Top cover wanted for the hood of a moving robot head; 12 a year.

The datum is the head's turning axis. In front of it, the hood's wall is a half circle of 450 mm outside radius. From its ends the wall runs straight back for 455 mm, where a flat rear plate closes it. Wall and rear plate end at one level, and the cover lies on them. The visible edge should show no step.

Inside, the highest item is about 36 mm below that level. Nothing is mounted on the cover and nobody stands on it, but it keeps out cutting dust and oil drips from above. The whole hood is lifted off for service by two people, and the head speeds up and brakes all day, so weight matters.

The cover takes the wall's outside line exactly: a half circle of 450 mm and a straight part of 455 mm, so it measures 900 x 905 mm. Its edge can then be welded and ground flush. An overlapping rim would show a step and hold dust.

I choose 2 mm 5052 aluminium sheet, laser-cut. It weighs about 4 kg; steel of the same thickness would weigh nearly three times as much.

Held all round, a 900 mm square of this sheet sags under 3 mm by its own weight (0.004 x q x a⁴ / D), far from the items 36 mm below. So it needs no ribs or folds.

There are no holes either. Fixings and cable ways belong in the lower parts of the hood, where dust and oil can't fall through them.

CAD program (build123d, mm):

```python
"""Hood lid. The head's turning axis stands at x = 0, y = C_Y, with the front toward -y; the wall's top edge is at z = HOOD_TOP - HOOD_T."""

from functools import cache
from build123d import *

UP = (0, 0, 1)
C_Y = -592
HOOD_R = 450
HOOD_BACK = -137
HOOD_TOP = 323
HOOD_T = 2


def hood_plan(z, radius, back):
    """The half-round nose with its straight sides."""
    with BuildSketch(Plane.XY.offset(z)) as plan:
        with BuildLine():
            Polyline((radius, C_Y), (radius, back), (-radius, back), (-radius, C_Y))
            ThreePointArc((-radius, C_Y), (0, C_Y - radius), (radius, C_Y))
        make_face()
    return plan.sketch


@cache
def make_hood_lid():
    with BuildPart() as lid:
        extrude(hood_plan(HOOD_TOP - HOOD_T, HOOD_R, HOOD_BACK), HOOD_T, dir=UP)
    return lid.part


result = make_hood_lid()
```
